A steel adjusting screw needs a quiet, non-marking nose where a nickel-plated tool plate comes to rest against it. The nose sits in a round pocket in the screw's head, 5.6 mm across and 1.8 mm deep, whose wall can be pressed inward once it is in place, and it must stand 1 mm out of the head. A slot in the plate reaches 0.1 mm past the nose's centre line, so less than half of its face bears, under 302 N of steady force at 10 bar and blows of 10 mJ; 20,000 a year are needed.

The bearing area decides the material. A 5 mm nose keeps 9.3 mm² beside the slot, so 302 N gives 32 MPa, too much for a rubber. Acetal is hard enough, slides well and is quiet against steel. I estimate 47 MPa in a 10 mJ blow, which needs an endurance test.

The total length is 2.8 mm: 1.8 mm in the pocket and 1 mm showing. The foot is 5.4 mm across for 0.6 mm, then tapers to 5 mm at the pocket's mouth. Once the steel wall is pressed in along this taper, the nose cannot come out, and no glue is used. A 0.3 mm chamfer on the foot starts it into the pocket.

It is moulded, with the gate on the foot, where the screw's head hides the mark.

The part in CadQuery (millimetres):

```python
"""Stop tip. Z from the pocket's floor."""

import cadquery as cq

LEAD_IN = 0.3  # chamfer on hidden bores and spigots
PLATE_GAP = 7
STOP_HEAD_H = 3
STOP_NUT_H = 3  # a jam nut as thick as the head, which ISO 4035 is not; tightened to 1.5 N m
TIP_D = 5
TIP_POCKET = 1.8
TIP_FOOT_D, TIP_FOOT_L = 5.4, 0.6  # the pocket's wall is staked in over this foot
TIP_L = TIP_POCKET + PLATE_GAP - STOP_NUT_H - STOP_HEAD_H

tip = (
    cq.Workplane("XZ")
    .polyline([
        (0, 0),
        (TIP_FOOT_D / 2, 0),
        (TIP_FOOT_D / 2, TIP_FOOT_L),
        (TIP_D / 2, TIP_POCKET),
        (TIP_D / 2, TIP_L),
        (0, TIP_L),
    ])
    .close()
    .revolve(360, (0, 0, 0), (0, 1, 0))
    .faces("<Z")
    .edges()
    .chamfer(LEAD_IN)
)

result = tip
```
